- Clamps the outer rings of a pair of 8 x 22 x 7 bearings in an electric cylinder, and carries the seal that keeps their grease from the brake.
- Datum: the outer ring's exposed face, measured outward. That ring is 22 mm outside and 17.6 inside. Bearing widths vary by a few tenths.
- The housing's 22 mm bore runs 2.5 mm out from the datum; an M25 x 1 thread follows from 4.5 to 9.5 mm. The brake's body begins at 9.5 mm.
- Shaft seal: 12 x 18 x 3, running on a 12 mm spacer that ends at 4.5 mm.
- An M8 locknut, 13 across flats, lies from 4.5 to 8.5 mm. It's tightened after the cover is in, with a socket 18 mm across.
- Thrust on the cover: up to 3 kN outward when the cylinder hits its end stop.
- 180 pieces a year.

Bearing width varies, so a cover that seats on a housing face would either leave the rings loose or never touch that face. This one is a threaded ring: it's screwed in until its nose clamps the rings, wherever that happens.

It's turned from 6061-T6, 8.5 mm long, which leaves 1 mm to the brake. The nose is 21.95 mm, guided by the bearing bore. The M25 x 1 thread is 4.5 long, with about 3.1 mm fully engaged. At 3 kN it sees 3,000 / (0.5 × π × 24.4 × 3.1) = 25 MPa in shear.

Inside, a 19 mm bore lets the locknut's socket in. It tapers to the 18 mm seal seat, which ends at a lip 0.8 thick with a 16.5 mm opening, so the seal can't be pushed into the bearing. Nose, thread and lip come from one chucking, to keep the clamping face square to the thread. Two slots, 3 wide and 1 deep, take a face spanner.

The part in FreeCAD (millimetres):

```python
"""Bearing cover. z rises from the face toward the brake to the clamping face at 8.5, which lies on the brief's datum."""

import FreeCAD as App
import Part
from FreeCAD import Vector

SLIP = 0.05  # off a spigot's diameter
EDGE = 0.3
COVER_AT = 160
BEARINGS_AT = 168.5
TUBE_D = 36
SLOT_W, SLOT_DEPTH = 3, 1  # for a face spanner
COVER_THREAD = 25
COVER_THREAD_L = 4.5
COVER_BORE, COVER_LIP, COVER_LIP_T = 19, 16.5, 0.8  # room for the locknut's socket spanner, and the shaft seal's stop
BEARING_D = 22
LIP_SEAL_D, LIP_SEAL_W = 18, 3
COVER_L = BEARINGS_AT - COVER_AT
LIP_SEAL_AT = BEARINGS_AT - COVER_LIP_T - LIP_SEAL_W


def plain(diameter, start, end, chamfer=EDGE):
    return [(diameter, start, chamfer), (diameter, end, chamfer)]


COVER_OUT = [*plain(COVER_THREAD, 0, COVER_THREAD_L, 0.7), (BEARING_D - SLIP, COVER_THREAD_L), (BEARING_D - SLIP, COVER_L, EDGE)]
COVER_IN = [(COVER_BORE, 0, EDGE), (COVER_BORE, LIP_SEAL_AT - COVER_AT - 1), (LIP_SEAL_D, LIP_SEAL_AT - COVER_AT), (LIP_SEAL_D, COVER_L - COVER_LIP_T), *plain(COVER_LIP, COVER_L - COVER_LIP_T, COVER_L, 0)]


def chamfered(corners):
    """The points, in the XZ plane, of a closed profile, with its chamfers cut."""
    spots = [Vector(corner[0] / 2, 0, corner[1]) for corner in corners]
    points = []
    for k, corner in enumerate(corners):
        size = corner[2] if len(corner) > 2 else 0
        if size:
            for way in (-1, 1):
                along = spots[(k + way) % len(spots)] - spots[k]
                points.append(spots[k] + along * (size / along.Length))
        else:
            points.append(spots[k])
    return points


def half_section(outside, inside):
    """The face that a turned piece is revolved from."""
    points = chamfered(outside + inside[::-1])
    return Part.Face(Part.makePolygon(points + points[:1]))


def cut_spanner_slots(shape, z):
    corner = Vector(-TUBE_D / 2, -SLOT_W / 2, z - SLOT_DEPTH)
    return shape.cut(Part.makeBox(TUBE_D, SLOT_W, 2 * SLOT_DEPTH, corner))


cover = half_section(COVER_OUT, COVER_IN).revolve(Vector(0, 0, 0), Vector(0, 0, 1), 360)
cover = cut_spanner_slots(cover, 0)

result = cover
Part.show(result)
```
